A slide's table has an open channel through which a sealing strip runs, and a removable cover must close it from above and at both ends; x and y start at the table's middle, z at the shelves that carry the cover. The shelves lie between y = 36.5 and 45 on each side, under a load plate at z = 3. At each end the table has a face at x = ±76 with M3 threads at y = ±40.25, z = -7, in a notch 90 mm wide with 3.2 mm corners, and the table itself ends at x = ±80. The strip rises to z = -2.34 in the middle, wipers under the ends rise to z = -14.5, and two springs push up with 17 N each at x = ±68. Yearly need: 300.

Seen from the side the cover is a flat channel, so it is sawn from a 6063-T6 extrusion, 89.4 mm wide. That leaves 0.3 mm at each side of the notch.

The roof is 2 mm thick. It stays 1 mm below the load plate, so no load reaches it, and 2.34 mm above the strip. The springs push close to the end walls, where the roof is well held.

The end walls reach down to z = -14, just above the wipers. Their insides are extruded with stock and milled to x = ±76.05. With only 0.05 mm of play at each end, the screws hardly bend the walls, and a 0.5 mm lead-in helps the cover drop on.

The walls' inner upright edges are rounded to 3.2 mm to fit the notch. Four countersunk M3 screws lie within the 160 mm length.

The part in CadQuery (millimetres):

```python
"""Table cover."""

import cadquery as cq

lead_in = 0.5
m3_clear = 3.4
table_l = 160
cover_w = 90
cover_edge = 1
shelf_h = 21
channel_w = 73
cover_t = 2
cover_end_t = 4
cover_play = 0.3
skirt_z = 7
notch_r = 3.2
cover_end_play = 0.05  # between each end wall and the table, so that the cover drops on
shelf_x = table_l / 2 - cover_end_t
cover_inner_x = shelf_x + cover_end_play


def pair(offset):
    return (-offset, offset)


cover_screw_y, cover_screw_z = (channel_w + cover_w) / 4 - 0.5, (skirt_z + shelf_h) / 2
cover_holes = [(y, 0) for y in pair(cover_screw_y)]


def symmetric(half):
    """A whole outline from its right half."""
    return [*half, *[(-x, z) for x, z in reversed(half)]]


def cover_section():
    """The table cover seen along y, from the underside of its roof; the end walls have a lead-in."""
    drop = skirt_z - shelf_h
    wall = [(cover_inner_x, 0), (cover_inner_x, drop + lead_in), (cover_inner_x + lead_in, drop)]
    return symmetric([*wall, (table_l / 2, drop), (table_l / 2, cover_t - cover_edge), (table_l / 2 - cover_edge, cover_t)])


cover = (
    cq.Workplane("XZ")
    .polyline(cover_section())
    .close()
    .extrude(cover_w / 2 - cover_play, both=True)
    .edges("|Z and (not <X) and (not >X)")
    .fillet(notch_r)
)

# fixing holes
for end in (">X", "<X"):
    cover = (
        cover.faces(end)
        .workplane(origin=(0, 0, cover_screw_z - shelf_h))
        .pushPoints(cover_holes)
        .cskHole(m3_clear, 6.8, 90, depth=cover_end_t)
    )

result = cover
```
